An arcing ring has to be held out beside a 10 kV post, under the conductor. Distances are from the post's axis.
- Inner end: a stainless band, 29.5 mm outside radius and 10 mm high.
- Outer end: the ring's straight side, 5 mm rod, at about 158 mm.
- The ring's far bow, 60 mm beyond that side, must lie 11.5 mm nearer the conductor than the arm does at the band. The fitting shop sets this to a gauge.
- A rubber shed 150 mm across passes 10 mm from the arm's middle plane on the conductor's side.
- Ring with 10 mm of ice: 1.6 N at 182 mm; the arm gathers ice too.
- Surge current of 5 kA for microseconds.
- Outdoors for decades; 40,000 a year, two for each post.

Ice makes the steady load: about 310 Nmm at the band, from the ring at 152 mm of lever and the arm's own share. A strip 15 mm wide and 2 thick has 10 mm³ against that, so 31 MPa. It is strong enough for weather but not for a hand. Its 30 mm² passes a surge easily.

The strip runs level past the shed, leaving about 9 mm of air, and kinks by 8 degrees at 135 mm. That lean brings the far bow the 11.5 mm nearer, and a kink is easy to bend a little more or less against the gauge. The last 20 mm is straight, to meet the ring.

The inner end is hollowed to the band's 29.5 mm radius for a close weld. Stainless 304 matches the band and needs no coating to repair after welding. One press tool blanks and kinks it.

The part in CadQuery (millimetres):

```python
"""Arm, drawn upside down: the conductor lies toward -Z. The origin is on the post's axis, in the arm's middle plane."""

import math

import cadquery as cq

SEAT_D = 53
BAND_T = 3
ARM_W = 15
ARM_T = 2
KINK_X, KINK_ANGLE, KINK_R = 135, 8, 2  # the arm's tip leans the ring toward the conductor, and is set there to a gauge
TIP_L = 20
BAND_R = SEAT_D / 2 + BAND_T
BEND_R = KINK_R + ARM_T / 2

kink = math.radians(KINK_ANGLE)
path = (
    cq.Workplane("XZ")
    .lineTo(KINK_X, 0)
    .tangentArcPoint((BEND_R * math.sin(kink), -BEND_R * (1 - math.cos(kink))))
    .polarLine(TIP_L, -KINK_ANGLE)
)

arm = (
    cq.Workplane("YZ")
    .rect(ARM_W, ARM_T)
    .sweep(path)
    .cut(cq.Workplane("XY").circle(BAND_R).extrude(ARM_T, both=True))
)

result = arm
```
